Each side of a robot's shoulder has a printed nylon housing with a round service opening. We need the cover for it; on the left, a technician removes it to reach an angle sensor and its wires.

The opening is 66.5 mm across, in a flat face that extends to 92 mm diameter. On a 77 mm circle round it are four 2.3 mm pilot holes for tapping screws, 9 mm deep, at 45 degrees to the vertical. Wires pass behind the opening, so nothing may reach more than 4 mm in from the face.

No working load, but the arm's shoulder gets bumped, and the robot is hosed down. The same cover fits left and right: 80 a year.

The cover is round apart from four holes, so it is turned from 6061, drilled in a jig and painted. Metal keeps the flange flat on its bed of sealant between only four screws.

A spigot 66 mm across and 2 mm deep centres it in the opening with 0.25 mm of play all round, and stays well clear of the wires. The flange is 88 mm across, inside the 92 mm flat, and 3 mm thick. It has 3.4 mm holes for 2.9 mm tapping screws.

Inside the screw circle the cover rises to 8 mm. The outer face is recessed in two steps, 50 and 24 mm across, and the spigot is bored to 60 mm. The middle is still 3 mm thick, like the flange, to take a bump.

The model, in CadQuery:

```python
"""End cover."""

import cadquery as cq

CLEAR = {3: 3.4, 4: 4.5, 5: 5.5, 6: 6.6, 8: 9}  # ISO 273 clearance holes
CHEEK_OPENING = 66

spigot = CHEEK_OPENING / 2

# The half section, with its outer corners chamfered
cover = (
    cq.Workplane("XZ")
    .polyline([
        # spigot and flange
        (spigot - 0.6, -2), (spigot, -1.4), (spigot, 0),
        (43.1, 0), (44, 0.9), (44, 2.1), (43.1, 3),
        # raised boss
        (33, 3), (33, 7), (32, 8),
        # stepped recess in the outer face
        (25.6, 8), (25, 7.4), (25, 6),
        (12.6, 6), (12, 5.4), (12, 4), (0, 4),
        # recess in the inner face
        (0, 1), (30, 1), (30, -1.1), (30.9, -2),
    ])
    .close()
    .revolve(360, (0, 0), (0, 1))
)

screw_holes = (
    cq.Workplane("XY")
    .polarArray(77 / 2, 45, 360, 4)
    .circle(CLEAR[3] / 2)
    .extrude(3)
)

result = cover.cut(screw_holes)
```
